- Stops a cabinet door at 100 degrees, before it levers on the cabinet's skin.
- Datum: the door's upright pivot, with the shut door along +x and the cabinet's inside toward +y.
- Fixed to the inside of the door's bottom flange, which offers M4 threads at (70, 1) and (130, 1). The door's folded edge ends at y = 10.
- Meets a fixed upright plate on the cabinet floor: 5 mm thick, centred on x = 124, reaching from y = 14 to its back edge at y = 44. Its top is 7.5 mm above the flange.
- Must swing past that plate freely until the door is 100 degrees open.
- Load: a 50 N push at the door's free edge, 575 mm from the pivot.
- Indoors, within reach of hands. Yearly need: 120.

A strip that turns with the door stays clear of a fixed plate if it is an arc about the pivot. The band runs from radius 90 to 112 mm, so it passes 10 mm inside the plate. At its end a hook reaches out to x = 135 mm when it meets the plate; its far corner sweeps a radius of 148 mm. It is set so that its edge lies flat on the plate's back edge at 100 degrees.

The push becomes 50 x 575 / 124 = 232 N at the hook. At the arc's root the lever is about 133 mm, which gives 31 N m on a section 22 x 4 mm: about 95 MPa, against 235 for S235.

The whole piece is flat, so it is laser-cut from 4 mm plate. Tumbling takes off the sharp edges, and powder coat follows. A straight bar, 80 x 16 mm, carries the two 4.5 mm screw holes.

The model, in CadQuery:

```python
"""Door stay. An arc about the door's pivot; its hook meets the stop on the floor before the door can lever on the skin."""

import math
import cadquery as cq

DOOR_DEEP = 20
DOOR_SWING = 100
DOOR_PIVOT = (-283, 10)
CHECK_RS, CHECK_HOOK, CHECK_W, CHECK_T, CHECK_SCREWS = (90, 112), (74, 135), 20, 4, [(70, 1), (130, 1)]  # the door's stay, about the pivot
DOOR_STOP_AT = (124, 44)
THREADS = {3: (0.5, 3.4, 6), 4: (0.7, 4.5, 7.5), 5: (0.8, 5.5, 9.5), 6: (1, 6.6, 11), 8: (1.25, 9, 14)}


def rounded(us, vs, r):
    """A plate over the spans us and vs, its corners rounded by r."""
    return (
        cq.Workplane("XY")
        .center(sum(us) / 2, sum(vs) / 2)
        .rect(us[1] - us[0], vs[1] - vs[0])
        .extrude(CHECK_T)
        .edges("|Z")
        .fillet(r)
    )


(inner, outer), reach, edge = CHECK_RS, 2 * CHECK_RS[1], DOOR_STOP_AT[1]
end = DOOR_SWING + math.degrees(math.asin((edge + CHECK_W / 2) / outer))
angles = [math.radians(end * k / 3) for k in range(4)]
sector = (
    cq.Workplane("XY")
    .polyline([(0, 0)] + [(reach * math.cos(a), reach * math.sin(a)) for a in angles])
    .close()
    .extrude(CHECK_T)
)
foot = rounded((CHECK_SCREWS[0][0] - 10, CHECK_SCREWS[1][0] + 10), (-6, DOOR_DEEP - DOOR_PIVOT[1]), 3)
hook = rounded(CHECK_HOOK, (edge, edge + CHECK_W), 3).rotate((0, 0, 0), (0, 0, 1), DOOR_SWING)

stay = (
    cq.Workplane("XY")
    .circle(outer)
    .circle(inner)
    .extrude(CHECK_T)
    .intersect(sector)
    .union(foot)
    .union(hook)
    .faces(">Z")
    .workplane(origin=(0, 0, CHECK_T))
    .pushPoints(CHECK_SCREWS)
    .hole(THREADS[4][1])
)

result = stay
```
